A robot backs on to its dock to charge. Two of these, in its rear skirt, meet the dock's flat sprung pads. Distances run along the axis from the front end of the seat's bore, outward positive.

- Seat, in ABS: bore 16.3 at the front, widening to 16.6 at the back, which lies at -14. In front the bore opens at 45 degrees to 20.3 across.
- The bezel's outer face is at 4; the contact must stand at least 5 proud of it.
- Dock: 20 N a pad, 29.2 V, 15 A, with many dockings a day.
- A cable lug for M6 is fitted from behind, on a brass washer 22 across and 2 thick that keeps the contact in its seat. The contact must not turn meanwhile, nor may the lug or its washer clamp on plastic.
- Damp air with disinfectant mist.
- 300 a year.

The dock pushes inward at every visit, so the contact goes in from outside and a 45 degree cone under its head rests in the seat's mouth. The push then lands on the plastic in compression, and no fastening carries it.

Brass C360 conducts well and turns fast; nickel plating keeps the face clean in the mist.

The head is 19.8 across, 0.25 mm clear of the mouth all round. Its face lies at 10, so it stands 6 proud of the bezel. Two flats, 17 apart, start at 5, just outside the bezel, where a spanner holds them while the lug is screwed on.

The 16 mm shank ends at -14.4, 0.4 beyond the seat, so that lug and washer clamp on brass. Only 0.1 would be too little: a moulded seat may well be 0.1 longer, and a bore 0.1 narrower holds the cone 0.05 further out, which would leave the shank 0.05 short and the washer on plastic. With 0.4, the shank still stands 0.25 beyond such a seat. In a seat of nominal size the contact has 0.4 of end play, which the dock's push takes up. An M6 thread, 12 deep, leaves 8.5 mm of solid metal behind the face.

CAD program (CadQuery, mm):

```python
"""Charging contact. Goes in from outside, so that its head takes the dock's push; a spanner holds its flats while the terminal is screwed on."""

import math
import cadquery as cq

SIDES = (1, -1)
PITCH = {3: 0.5, 4: 0.7, 5: 0.8, 6: 1.0, 8: 1.25, 12: 1.75}
DRILL_POINT = 140
SONAR_D = 16
SONAR_LONG = 14


def tap_drill_depth(d, depth):
    return depth + math.ceil(3 * PITCH[d])


def tapped(d, depth):
    """A blind thread, with its tap drill three pitches deeper."""
    core, deep = (d - PITCH[d]) / 2, tap_drill_depth(d, depth)
    tip = deep + core / math.tan(math.radians(DRILL_POINT / 2))
    return turned([(0, 0), (d / 2, 0), (d / 2, depth), (core, depth), (core, deep), (0, tip)])


def turned(points):
    """A solid of revolution about z from (radius, z) corners."""
    return cq.Workplane("XZ").polyline(points).close().revolve(360, (0, 0, 0), (0, 1, 0))


LEAD_IN = 0.5
CONTACT_TAIL = -SONAR_LONG - 0.4  # beyond the longest seat, so that the washer clamps on brass
CONTACT_FACE = 10
CONTACT_R = 9.9
CONTACT_FLATS = 17
CONTACT_FLAT_Z = 5
CONTACT = [(SONAR_D / 2 - LEAD_IN, CONTACT_TAIL), (SONAR_D / 2, CONTACT_TAIL + LEAD_IN), (SONAR_D / 2, -0.15), (CONTACT_R, CONTACT_R - SONAR_D / 2 - 0.15),
           (CONTACT_R, CONTACT_FACE - 1.5), (CONTACT_R - 1.5, CONTACT_FACE)]

flats = (
    cq.Workplane("XY", origin=(0, 0, CONTACT_FLAT_Z))
    .pushPoints([(0, s * (12 + CONTACT_FLATS / 2) / 2) for s in SIDES])
    .rect(24, 12 - CONTACT_FLATS / 2)
    .extrude(CONTACT_FACE - CONTACT_FLAT_Z)
)

result = (
    turned([(0, CONTACT_TAIL), *CONTACT, (0, CONTACT_FACE)])
    .cut(flats)
    .cut(tapped(6, 12).translate((0, 0, CONTACT_TAIL)))
)
```
